Grease drips from the lead screw of an actuator under an upholstered seat. Please give us a liner that catches it.

It lies loose in an aluminium channel below the screw. Measured from the screw's axis, the channel's inner floor is at -12.3 and its sides stand 30.6 mm apart, with bevelled lower corners. The channel's upper edges are at -2.5, and the liner must not rise above them, since the nut's webs pass there. The nut is 21.4 mm across, with ribs underneath that are 27 mm wide at -1.8 and 14.5 mm wide at -10.7. It only slides along, and must not touch the liner. End fittings stop it lengthwise, 476.5 mm apart.

It carries nothing but grease. The seat can be cold in transport and warm in use; allow for a swing of about 45 K. It shows through a narrow slot and should look dark. Quantity: 60,000 a year.

A loose liner needs only the right outline and a low price, so it is a black PVC profile, extruded and sawn. The colour goes through, and no finish is needed.

The height is tight. From the channel's floor at -12.3 to the nut's underside at -10.7 there are 1.6 mm. A 1 mm wall with 0.1 mm of play underneath leaves 0.5 mm of air to the nut. The outline follows the channel's bevels at the same 0.1 mm, which makes it 30.4 mm wide and keeps it from wandering under the nut. Its edges end level with the channel's at -2.5.

PVC grows by about 70 millionths per kelvin, or 0.033 mm per kelvin over this length. A swing of 45 K moves it 1.5 mm. I therefore cut it to 474.9 mm, which leaves 0.8 mm at each end. Without that room it could bow up into the nut.

The part in CadQuery (millimetres):

```python
"""Screw cover. The dark strip in the slots; it catches the screw's grease."""

import cadquery as cq

TRACK_Y = (68.5, 545)  # both ends sit in sockets
TRACK_L = TRACK_Y[1] - TRACK_Y[0]
TRACK_W = 33
TRACK_TOP_Z = 22.5
TRACK_R = 4
TROUGH_Z, TROUGH_BEVEL = (-13.5, -2.5), 6.5
RAIL_WALL, LINER_WALL, LINER_PLAY = 1.2, 1, 0.1
LINER_END_PLAY = 0.8
LINER_L = TRACK_L - 2 * LINER_END_PLAY


def track_envelope(inset):
    """The aluminium channel and the track above it together, as a block shrunk by inset."""
    half, bottom = TRACK_W / 2, TROUGH_Z[0]
    return (
        cq.Workplane("XZ")
        .polyline(
            [
                (-half, TRACK_TOP_Z),
                (-half, bottom + TROUGH_BEVEL),
                (-half + TROUGH_BEVEL, bottom),
                (half - TROUGH_BEVEL, bottom),
                (half, bottom + TROUGH_BEVEL),
                (half, TRACK_TOP_Z),
            ]
        )
        .close()
        .offset2D(-inset, "intersection")
        .extrude(-LINER_L)
        .edges("|Y")
        .filter(lambda e: e.Center().z < 0)
        .fillet(TRACK_R - inset)
    )


def trough(inset, wall):
    above = cq.Workplane("XY", origin=(0, 0, TROUGH_Z[1])).box(
        2 * TRACK_W, 3 * LINER_L, TRACK_W, centered=(True, True, False)
    )
    return (
        track_envelope(inset)
        .cut(track_envelope(inset + wall))
        .cut(above)
        .faces(">Z")
        .edges("|Y")
        .fillet(0.4)
    )


result = trough(RAIL_WALL + LINER_PLAY, LINER_WALL)
```
